- Anchor for the jack that folds an aircraft's nose leg and braces it when down.
- Datum: the axis of the jack's 12 mm pin, which runs across the bay. Distances count aft.
- Jack's eye: 20 mm wide, 32 mm across. Its tube, 44 mm thick, starts 30 mm from the pin. The jack points forward and down, 43° below level with the leg down, and swings between 31° and 46°.
- Bay walls: inner faces 148 mm apart, 6 mm thick. Through each come two M8 screws at the pin's height, 32 and 68 mm aft.
- The pin is pressed into the fork from the side, through a 14 mm hole in the wall.
- Worst load: the jack pushes aft and up along its axis with 25 kN, on landing.
- Spray from the nose wheels.
- One on each aircraft, twelve a year.

25 kN arrives ahead of the screws, so the bracket must resist a tilt as well as a push. I make it a solid beam from wall to wall with a fork in front, routed from 25 mm plate of 7075-T6. Two separate lugs would each bend their own thin wall.

The beam is 58 mm deep, from 21 to 79 mm aft, and holds both screws of each wall in tapped ends. The upward part of the load, 17 kN at 50 mm from the screws' middle, puts about 17 kN of shear on the worst M8. A 12.9 screw stands about 24 kN, so these screws are the limit.

The fork's arms are 20 mm thick with a gap of 20.2 mm for the eye, and bend to about 87 MPa at their root, which has a 6 mm radius outside and 5 mm inside the gap. The eye reaches 16 mm aft of the pin, just where the 5 mm radius starts; 6 mm there would start at 15 mm, and leave the eye's rim under 0.02 mm a side instead of 0.1 mm. The arms end 15 mm ahead of the pin. Their corners lie 19.5 mm from its axis, clear of the tube as the jack swings.

CAD program (CadQuery, mm):

```python
"""Jack bracket. A beam between the bay walls, with a fork for the jack's eye at the origin."""

import cadquery as cq

PITCH = {3: 0.5, 4: 0.7, 5: 0.8, 6: 1.0, 8: 1.25, 10: 1.5, 12: 1.75}
BAY_Y = 77
BAY_WALL = 6
JACK_PIN = 12
DOWEL_GRIP = 0.02

JACK_BOLTS = (32, 68)  # aft of the pin's axis

half, root, rear = BAY_Y - BAY_WALL / 2, 21, JACK_BOLTS[1] + 11
side = [(rear, half), (root, half), (root, 30), (-15, 30), (-15, 10.1), (root, 10.1)]

bracket = (
    cq.Workplane("XY")
    .polyline(side + [(x, -y) for x, y in reversed(side)])
    .close()
    .extrude(25 / 2, both=True)
)
bracket = (
    bracket.edges("|Z")
    .filter(lambda e: e.Center().x > 0 and 29 < abs(e.Center().y) < 31)
    .fillet(6)
)
# the gap's radius starts where the eye ends, 16 aft
bracket = (
    bracket.edges("|Z")
    .filter(lambda e: e.Center().x > root - 1 and abs(e.Center().y) < 11)
    .fillet(5)
)

# tapped holes in one end, each with its tapping drill beyond the thread
screws = (
    cq.Workplane("XZ", origin=(0, half, 0))
    .pushPoints([(x, 0) for x in JACK_BOLTS])
    .circle(8 / 2)
    .extrude(16)
    .pushPoints([(x, 0) for x in JACK_BOLTS])
    .circle((8 - PITCH[8]) / 2)
    .extrude(16 + 3.5 * PITCH[8])
)
pin = cq.Workplane("XZ").circle((JACK_PIN - DOWEL_GRIP) / 2).extrude(31, both=True)

result = bracket.cut(screws).cut(screws.mirror("XZ")).cut(pin)
```
